A quarter-turn latch closes a steel cabinet door. Design its fixed body, which sits in the door, carries the turning spindle and limits its turn to 90°. Distances run from the door's outer face.

- Door: 1.2 mm sheet, with a hole of 22.4 mm that has two flats 20.2 mm apart, above and below the axis.
- Spindle: 13.8 mm in diameter. An O-ring with a 2 mm cord sits on an 11 mm groove floor, 8 mm behind the face, and must give friction.
- Knob: its underside turns 4.2 mm in front of the face.
- Cam: 4 mm thick, front face 25 mm behind. It has a notch of 150° between radii of 6.7 and 11 mm, for the stop. Seen from the front with the door shut, the cam's arm points left and the notch is centred on the right; to open, the cam turns 90° anticlockwise.
- A hand may push 150 N near the knob's end, 37 mm from the axis, against either stop.
- In front, keep within 38 mm of the axis sideways.
- Indoors, 20 years; 500 a year.

Bearing, stop and visible plate can be one moulding, so I use glass-filled nylon. The stem carries an M22 × 1.5 thread for a thin nut behind the door. The thread runs on over the lug at the stem's end, or the nut could not pass. The stem's flats, 20 mm apart, set it upright in the hole, and the two mould slides that form the thread meet on them.

A lug of 60° stands on the stem's end, in the cam's notch of 150°, and leaves the 90° turn. A push of 150 N at 37 mm puts about 640 N on the lug at 8.7 mm radius. On 3.35 × 3.8 mm that is 50 MPa, which this nylon bears.

The flats do not bear the same push. It turns the stem with 5.6 N m, and even spread over half of each flat, 4.6 mm long in 1.2 mm sheet, that is 220 MPa, which crushes the nylon. The nut's grip helps, but fades as nylon creeps. So the plate has a peg on its back, 5 mm in diameter and 2.5 mm long, 25 mm below the axis, and I ask the door's designer for a hole of 5.2 mm to take it. The peg bears about 220 N, or 37 MPa on the sheet's edge. With 0.1 mm of room round it and 0.2 mm round the stem, it meets the sheet within 0.7° of turn, before the flats do at 1.3°. The two mould slides meet on the peg's middle too, and so release it.

The bore is moulded with draft and then reamed to 14 mm. A tapered bore would squeeze the O-ring unevenly; now its 2 mm cord has 1.5 mm of room, a squeeze of 25%. A cone at the mouth leads the ring in.

The stem ends 0.2 mm short of the cam. The front plate, 36 × 50 × 4 mm, hides both holes and clears the knob by 0.2 mm.

The model, in FreeCAD:

```python
"""Latch barrel."""

import math

import FreeCAD as App
import Part
from FreeCAD import Vector

DRAFT = 1
PLAY = 0.2
DEPTH = 300
BODY_T = 1
BODY_DEPTH = 276
ROSE_W, ROSE_DROP, ROSE_T = 36, 32, 4
BARREL_D, BARREL_FLATS, BARREL_BORE = 22, 20, 14
PEG_D, PEG_L, PEG_DROP = 5, 2.5, 25  # the door needs a hole of 5.2 for it
CAM_T = 4
STOP_LUG = (15, 75)
CAM_BACK = DEPTH - BODY_DEPTH + BODY_T  # from the door's outer face to the cam's front face
UP = Vector(0, 0, 1)


def turned(x, y, degrees):
    c, s = math.cos(math.radians(degrees)), math.sin(math.radians(degrees))
    return x * c - y * s, x * s + y * c


def rose_outline(z, inset=0):
    """The rose's rounded outline at level z, drawn in by inset."""
    r = ROSE_W / 2
    # centre x, centre y, radius, start angle of each corner
    corners = [
        (-r + 6, -ROSE_DROP + 6, 6, 180),
        (r - 6, -ROSE_DROP + 6, 6, 270),
        (1, 1, r - 1, 0),
        (-1, 1, r - 1, 90),
    ]
    arcs = [Part.makeCircle(radius - inset, Vector(x, y, z), UP, start, start + 90)
            for x, y, radius, start in corners]
    edges = []
    for arc, following in zip(arcs, arcs[1:] + arcs[:1]):
        edges.append(arc)
        edges.append(Part.makeLine(arc.valueAt(arc.LastParameter),
                                   following.valueAt(following.FirstParameter)))
    return Part.Wire(edges)


def fan(reach, start, end, z=0):
    """A face between two rays from the origin, in degrees."""
    points = [Vector(0, 0, z)]
    points += [Vector(*turned(reach, 0, start + (end - start) * k / 4), z) for k in range(5)]
    return Part.Face(Part.makePolygon(points + points[:1]))


def make_latch_barrel():
    end = PLAY - CAM_BACK
    bottom = end - CAM_T

    inset = ROSE_T * math.tan(math.radians(DRAFT))
    rose = Part.makeLoft([rose_outline(0), rose_outline(ROSE_T, inset)], True, True)
    top_edges = [e for e in rose.Edges if e.BoundBox.ZMin > ROSE_T - 0.01]
    rose = rose.makeFillet(1.5, top_edges)

    # M22 x 1.5, with the cylinder's seam turned to a flat
    barrel = Part.makeCylinder(BARREL_D / 2, -bottom, Vector(0, 0, bottom)).rotated(Vector(), UP, 90)
    barrel = barrel.common(Part.makeBox(2 * BARREL_D, BARREL_FLATS, -bottom,
                                        Vector(-BARREL_D, -BARREL_FLATS / 2, bottom)))
    # leaves the lug that stops the cam both ways
    barrel = barrel.cut(fan(BARREL_D, STOP_LUG[1], STOP_LUG[0] + 360, end).extrude(Vector(0, 0, -CAM_T)))

    # lead-in for the O-ring
    lead_r = (BARREL_BORE + 1.2) / 2
    lead_in = Part.makeCone(lead_r - 2 * math.tan(math.radians(25)), lead_r, 2, Vector(0, 0, ROSE_T - 2))
    bore = Part.makeCylinder(BARREL_BORE / 2, ROSE_T - bottom, Vector(0, 0, bottom))

    # keeps the barrel from turning in the door
    peg = Part.makeCylinder(PEG_D / 2, PEG_L, Vector(0, -PEG_DROP, -PEG_L))

    return rose.fuse(barrel).fuse(peg).removeSplitter().cut(lead_in).cut(bore).removeSplitter()


result = make_latch_barrel()
Part.show(result)
```
